A toy dog's hollow left foreleg is open on its inner side, and this piece closes it. In side view (x backward from the dog's waist axis, z up from the floor) the opening's edge runs through (-26.9, 2), (-28, 3.4), (-26.8, 5.1), (-23.2, 6.3) and (-21.8, 11.9), and it is open at the back of the leg. The seat is a plane 13 mm from the dog's middle at the floor, leaning 6° toward the middle as it rises. The leg meets it only with its 1.3 mm back wall, the socket's boss and a narrow strip over the toes; elsewhere the hollow reaches the opening's edge. A 1.7 mm socket enters the leg at x = -18.2, z = 5.4. The leg's inner face, which the piece must continue, lies about 7.6 mm from the middle at z = 6 and 6.2 mm at z = 12. Leaning on the toy's head sends 25 N down this leg, and fingers pinch it. We need 300,000 a year, in a cheap toy whose moulds should stay simple.

The piece has to look like part of the leg and lock into an opening that is already drawn. I mould it in ABS, which bonds well with solvent and is stiff enough for pinching.

Between the seat and the leg's inner face it would be about 5 mm thick, which would sink and cool slowly. So I hollow it from the seat side into a tray with a rim about 1.1 mm wide and a skin of about 1.3 mm.

The outline stands 0.08 mm inside the opening at the seat and has 0.6° of draft, so two plain mould halves are enough. A peg 1.55 mm across at its tip enters the socket by 2 mm and places the cover while the bond sets. The rim sits 0.05 mm off the seat, which leaves room for the solvent. Only the leg's back wall and the strip over the toes lie behind the rim; along the rest it bonds by its flanks, about 0.1 mm from the opening at the seat, so the solvent needs ABS dissolved in it to fill that gap. The outer face is cut from the same surface as the leg, so there is no step at the seam.

The part in FreeCAD (millimetres):

```python
"""Left foreleg cover."""

import math
import FreeCAD as App
import Part
from FreeCAD import Vector

WALL = 1.3
DRAFT = 1
SEAM = 0.08
FIT = 0.05  # between the cover's rim and its seat
PEG_D = 1.6
PEG_L = 2
FORE = dict(
    rows=((0, -25.5, -15.8, 9, 17.3), (6, -24.8, -14.5, 7.6, 17.4), (12, -23.6, -13.7, 6.2, 17.4), (18, -23.8, -13.2, 4.5, 16.6),
          (24, -24.3, -12.6, 3, 15), (30, -23.6, -12.2, 1.7, 13), (36, -22.4, -12, 1, 10.4)),
    paw=(-24, 13), belly=12.6, cleft=(-1, 15.5), splay=6,
    seam=((-26.9, 2), (-28, 3.4), (-26.8, 5.1), (-23.2, 6.3), (-21.8, 11.9)))
TOE_PITCH = 3.7
WAIST_Z, BALL_R, BALL_H = 23.6, 11.5, 12.7
NECK_TILT = 29


def sin(a):
    return math.sin(math.radians(a))


def cos(a):
    return math.cos(math.radians(a))


def tan(a):
    return math.tan(math.radians(a))


def merge(a, b, blend):
    near = max(blend - abs(a - b), 0)
    return min(a, b) - (near**3 / (6 * blend**2) if near else 0)


def common(a, b, blend):
    return -merge(-a, -b, blend)


def clay(*masses):
    """Masses (blend, form), each blended into those before it; a negative blend scoops it out."""

    def form(x, y, z):
        d = 99
        for blend, mass in masses:
            d = merge(d, mass(x, y, z), blend) if blend >= 0 else common(d, -mass(x, y, z), -blend)
        return d

    return form


def egg(centre, radii, tilt=0, full=2, ahead=0):
    """An ellipsoid, squarer if full is over 2; ahead draws its front half out into a barrel of that length."""
    (cx, cy, cz), (a, b, c), co, si = centre, radii, cos(tilt), sin(tilt)

    def form(x, y, z):
        u, w = (x - cx) * co + (z - cz) * si, (z - cz) * co - (x - cx) * si
        p, q, r = (u / ahead) ** 2 if ahead and u < 0 else abs(u) / a, abs(y - cy) / b, abs(w) / c
        k = (p**full + q**full + r**full) ** (1 / full) + 1e-9
        return (k - 1) / (math.hypot((p / k) ** (full - 1) / a, (q / k) ** (full - 1) / b, (r / k) ** (full - 1) / c) + 1e-9)

    return form


def column(leg, bridge=True):
    """A leg through elliptic sections, which sinks into the body at its top. The bridge runs from it to the
    middle of the body and arches over the belly line, so that the half body draws from its mould."""
    rows, belly, (cleft_side, cleft_z) = leg["rows"], leg["belly"], leg["cleft"]
    weights = [1 / math.prod(r[0] - other[0] for other in rows if other is not r) for r in rows]

    def form(x, y, z):
        share = [w / (min(max(z, rows[0][0]), rows[-1][0]) + 1e-7 - r[0]) for w, r in zip(weights, rows)]
        total = sum(share)
        x0, x1, y0, y1 = (sum(s * r[i] for s, r in zip(share, rows)) / total for i in (1, 2, 3, 4))
        a, b = (x1 - x0) / 2, (y1 - y0) / 2
        p, q, sunk = (x - x0 - a) / a, (y - y0 - b) / b, max(z - 26.5, 0) ** 3 / 60

        def oval(q):
            k = math.hypot(p, q) + 1e-9
            return (k - 1) * k / (math.hypot(p / a, q / b) + 1e-9) + sunk

        if not bridge:
            return oval(q)
        cleft = 0.025 * min(max(cleft_z - z, 0), 8) * min(max(p * cleft_side, 0), 1)
        across = common(oval(max(q, 0)) + (0.02 - cleft) * min(q * b, 0), belly - 0.03 * y - z, 3)
        return merge(oval(q), across, min(max(belly + 2.5 - z, 0), 3) * min(max(-q, 0), 1))

    return form


def beyond(origin, normal):
    """All that lies on the side of a plane to which its normal points."""
    (ox, oy, oz), (nx, ny, nz) = origin, normal
    return lambda x, y, z: (ox - x) * nx + (oy - y) * ny + (oz - z) * nz


def profile(form, foot, out, up, poles, count, first_step):
    """Points along the form's outline from pole to pole, in the half plane that stands out from its axis."""
    foot, out, up, step = tuple(foot), tuple(out), tuple(up), 0.4

    def place(r, h):
        return tuple(f + r * o + h * u for f, o, u in zip(foot, out, up))

    def settle(r, h):
        for _ in range(5):
            d = form(*place(r, h))
            dr, dh = (form(*place(r + 1e-4, h)) - d) * 1e4, (form(*place(r, h + 1e-4)) - d) * 1e4
            slope = math.hypot(dr, dh)
            r, h = r - d * dr / slope**2, h - d * dh / slope**2
            if abs(d) < 0.01:
                break
        return r, h, -dh / slope, dr / slope

    line, end = [settle(0.2, poles[0])], settle(0.2, poles[1])
    while math.dist(line[-1][:2], end[:2]) > 1.2 * step and len(line) < 500:
        r, h, dr, dh = line[-1]
        line.append(settle(r + step * dr, h + step * dh))
    line = [p[:2] for p in (*line, end)]
    run = [0]
    for a, b in zip(line, line[1:]):
        run.append(run[-1] + math.dist(a, b))
    even, points = first_step * count or run[-1], []
    for j in range(count + 1):
        t = j / count
        s = even * t + (run[-1] - even) * t**3
        k = min(sum(length <= s for length in run), len(run) - 1)
        part_way = (s - run[k - 1]) / (run[k] - run[k - 1])
        r, h = (a + (b - a) * part_way for a, b in zip(line[k - 1], line[k]))
        points.append(place(*settle(r, h)[:2]))
    return points


def sections(form, foot, top, start, around, count, first_step=0):
    """Closed sections of a form, ring after ring round the axis through two points inside it."""
    foot, top, start = Vector(*foot), Vector(*top), Vector(*start)
    up = (top - foot).normalize()
    first = (start - up * start.dot(up)).normalize()
    poles = []
    for h, way in ((0, -1), ((top - foot).Length, 1)):
        while (d := form(*(foot + up * h))) < -1e-4:
            h -= way * max(d, -1) / 2
        poles.append(h)
    outs = [first * cos(360 * i / around) + up.cross(first) * sin(360 * i / around) for i in range(around)]
    return list(zip(*(profile(form, foot, out, up, poles, count, first_step) for out in outs)))


def lofted(rings):
    """A smooth solid through rings of points; the first and the last are laid flat and close it."""
    rings = [[Vector(*p) for p in ring] for ring in rings]
    for ring in (rings[0], rings[-1]):
        a, b, c = (ring[len(ring) * k // 3] for k in range(3))
        normal = (b - a).cross(c - a).normalize()
        ring[:] = [p - normal * (p - a).dot(normal) for p in ring]
    wires = []
    for ring in rings:
        curve = Part.BSplineCurve()
        curve.interpolate(Points=[*ring, ring[0]], Parameters=[float(i) for i in range(len(ring) + 1)])
        wires.append(Part.Wire([curve.toShape()]))
    return Part.makeLoft(wires, True, False, False, 8)


def outline(points, y, radius):
    """A closed outline through points (x, z) at y, with rounded corners."""
    points = [Vector(x, y, z) for x, z in points]
    arcs = []
    for i, p in enumerate(points):
        back = (points[i - 1] - p).normalize()
        on = (points[(i + 1) % len(points)] - p).normalize()
        half = back.getAngle(on) / 2
        reach = radius / math.tan(half)
        middle = p + (back + on).normalize() * (radius / math.sin(half) - radius)
        arcs.append((p + back * reach, middle, p + on * reach))
    edges = []
    for i, arc in enumerate(arcs):
        edges.append(Part.Arc(*arc).toShape())
        edges.append(Part.LineSegment(arc[2], arcs[(i + 1) % len(arcs)][0]).toShape())
    return Part.Wire(edges)


def post(x, z, d, y0, y1, draft=DRAFT):
    """A round boss, peg or hole along y: d across at y0, and drafted thinner toward y1 (thicker, if draft is negative)."""
    length = abs(y1 - y0)
    return Part.makeCone(d / 2, d / 2 - length * tan(draft), length, Vector(x, y0, z), Vector(0, y1 - y0, 0))


def block(xs, zs, y0, y1, draft=DRAFT, corner=0.5):
    """A rib or pocket along y, drafted in the same way."""
    wires = []
    for y, less in ((y0, 0), (y1, abs(y1 - y0) * tan(draft))):
        x0, x1, z0, z1 = xs[0] + less, xs[1] - less, zs[0] + less, zs[1] - less
        wires.append(outline([(x0, z0), (x1, z0), (x1, z1), (x0, z1)], y, corner))
    return Part.makeLoft(wires, True, True)


def slab(origin, normal):
    """A large block on the side of a plane to which its normal points."""
    box = Part.makeBox(200, 200, 100, Vector(-100, -100, 0))
    return box.transformed(App.Placement(origin, App.Rotation(Vector(0, 0, 1), normal)).toMatrix())


LEFT_OF_MIDDLE = beyond((0, -3, 0), (0, -1, 0))


def leg_masses(leg):
    x, y = leg["paw"]
    toes = [(0.9, egg((x - 1.1, y + way * TOE_PITCH, 2.8), (5.2, 2.9, 3.9), full=2.2)) for way in (1, -1)]
    return [(0, egg((x - 1.7, y, 3), (6.1, 3, 4.2), full=2.2)), *toes, (3, egg((x + 2.4, y, 2.7), (5, 5.6, 3.8))), (3, column(leg))]


TRUNK = [
    (5, egg((-17.9, 0, 23.9), (11, 12.3, 10.1), full=2.3)),  # chest
    (5, egg((0, 0, WAIST_Z), (BALL_R, BALL_R, BALL_H), ahead=20)),  # ribs and ball
    (4, egg((-20, 0, 31.4), (12.1, 13.5, 11), NECK_TILT)),  # neck
]


def half_body(leg):
    """The right half of the front body with its leg, solid and untrimmed."""
    x, y = leg["paw"]
    form = clay(*leg_masses(leg), *TRUNK, (-2.5, beyond((0, 0, 0.1), (0, 0, -1))), (-3, LEFT_OF_MIDDLE))
    return lofted(sections(form, (x + 2.5, y, 3), (-17, 4, 35), (0, -1, 0), 144, 102, 0.5))


def leg_room(leg):
    (x, y), shank = leg["paw"], column(leg, bridge=False)
    form = clay((0, lambda *p: shank(*p) + WALL), (2, egg((x + 1.4, y, 3.1), (5.2, 5, 2.2), full=2.5)),
                (-1.5, beyond((0, 0, leg["belly"] + 1.5), (0, 0, 1))), (-1.5, beyond((0, 0, 0), (0, 0, -1))))
    return lofted(sections(form, (x + 3.5, y, 3), (x + 3.5, y - 1, 11), (1, 0, 0), 48, 48))


def cover_seat(leg):
    """The widest plane of the leg, facing inward: a point on it and its normal."""
    return Vector(0, leg["paw"][1], 0), Vector(0, -1, -tan(leg["splay"])).normalize()


def cover_window(leg):
    """The outline of the inner leg cover, drawn through the leg with draft."""
    seam, inside, outside = leg["seam"], 5, 20
    back = leg["rows"][1][2] + 3
    wires = []
    for y in (inside, outside):
        inset = SEAM - (y - leg["paw"][1]) * tan(0.6 * DRAFT)
        low, top = seam[0][1] + inset, seam[-1][1] - inset
        line = [(seam[0][0] + inset, low), *((x + inset, z) for x, z in seam[1:-1]), (seam[-1][0] + inset, top)]
        wires.append(outline([(back, low), *line, (back, top)], y, 1))
    return Part.makeLoft(wires, True, True)


def cover_peg(leg):
    x, z = (leg["seam"][-1][0] + leg["rows"][1][2]) / 2, 5.4
    return x, z, leg["paw"][1] - z * tan(leg["splay"])


def leg_cover(leg):
    (x, z, y), seam, rim = cover_peg(leg), leg["seam"], 1.15
    tray = block((seam[-1][0] + rim, x + 8), (seam[0][1] + rim, seam[-1][1] - rim), y + 1, y - 8, corner=0.5)
    tray = tray.fuse(block((seam[2][0] + 0.7, x), (seam[0][1] + rim + 0.1, seam[2][1] - 0.8), y + 1, y - 8, corner=0.3))
    tray = tray.common(leg_room(leg))
    origin, normal = cover_seat(leg)
    cover = cover_window(leg).common(slab(origin + normal * FIT, normal))
    cover = cover.cut(tray)
    cover = cover.fuse(post(x, z, PEG_D - 0.05, y + PEG_L, y - 8, -DRAFT / 2))
    return cover.common(half_body(leg))


part = leg_cover(FORE)

result = part.mirror(Vector(0, 0, 0), Vector(0, 1, 0))
Part.show(result)
```
